The rotating shell of a drone's outrunner motor joins magnets, shaft and propeller; 800 are made a year. Heights count from the motor's mounting foot. The steel magnet ring, 79.6 mm outside, lies from 7.5 to 19.5 mm. The shaft has a 12.54 mm step to be pressed in, and its 15 mm head bears on the shell's top at 29.5 mm. A 15 mm spacer meets the shell from below at 25 mm. The propeller's 32 mm boss sits on top and is held by four M3 screws on a 24 mm circle, which reach 4.5 mm down. Windings rise to 21 mm, out to 35 mm radius. It turns at up to 4100 rpm, passing up to 2.8 N m and 85 N of pull.

Magnets and shaft must share one axis, or the rotor shakes at 4100 rpm. That makes this a turned part, with both seats cut in one chucking. I choose 6061: light, and the steel ring already carries the magnetic flux.

The ring's seat is 79.7 mm, for a 0.05 mm film of adhesive all round, with a ledge 1.2 mm wide to stop it. The skirt is 82 mm outside, so its wall is 1.15 mm; two shallow grooves run round it.

The middle is 4.5 mm thick, which gives the M3 screws their full reach of thread. At 12 mm radius, 2.8 N m puts only 58 N on each. Outside the 36 mm flat seat the crown slopes and thins to about 1.9 mm at 29 mm radius, since less metal is needed there. Underneath it clears the windings by over 2 mm.

The model, in build123d:

```python
"""Motor bell."""

from math import cos, radians, sin
from build123d import *

RING_D, RING_Z, RING_HEIGHT = 79.6, 7.5, 12
BELL_D, BELL_SKIRT, BELL_RIM, BELL_CEILING, BELL_TOP, BELL_SEAT_D = 82, 5.5, 23.5, 25, 29.5, 36
BELL_STEP_D, BELL_SEAMS, BELL_SEAM = 74, (8, 20.5), (0.8, 0.3)
PROP_CIRCLE = 24
BELL_BORE = 12.5
BOND = 0.05
SIDE = Plane.XZ  # sketch x, y are the piece's x, z


def turned(x, z, angle):
    """The point x, z swung anticlockwise about the origin."""
    a = radians(angle)
    return x * cos(a) - z * sin(a), x * sin(a) + z * cos(a)


PROP_SPOTS = [turned(PROP_CIRCLE / 2, 0, angle) for angle in (45, 135, 225, 315)]

bore, wall, ring_top = BELL_BORE / 2, RING_D / 2 + BOND, RING_Z + RING_HEIGHT
with BuildPart() as bell:
    with BuildSketch(SIDE):
        Polygon((wall + 0.3, BELL_SKIRT), (BELL_D / 2, BELL_SKIRT), (BELL_D / 2, BELL_RIM - 1), (BELL_D / 2 - 1.5, BELL_RIM + 0.5),
                (BELL_STEP_D / 2, BELL_RIM + 0.5), (BELL_STEP_D / 2, BELL_RIM + 1.5), (BELL_SEAT_D / 2, BELL_TOP),
                (bore, BELL_TOP), (bore, BELL_CEILING), (29, BELL_CEILING), (wall - 1.2, ring_top + 2.7), (wall - 1.2, ring_top), (wall, ring_top), (wall, BELL_SKIRT + 0.5))
        with Locations(*[(BELL_D / 2, z) for z in BELL_SEAMS]):
            Rectangle(2 * BELL_SEAM[1], BELL_SEAM[0], mode=Mode.SUBTRACT)
    revolve(axis=Axis.Z)
    with Locations(*PROP_SPOTS):
        Hole(1.5)

result = bell.part
```
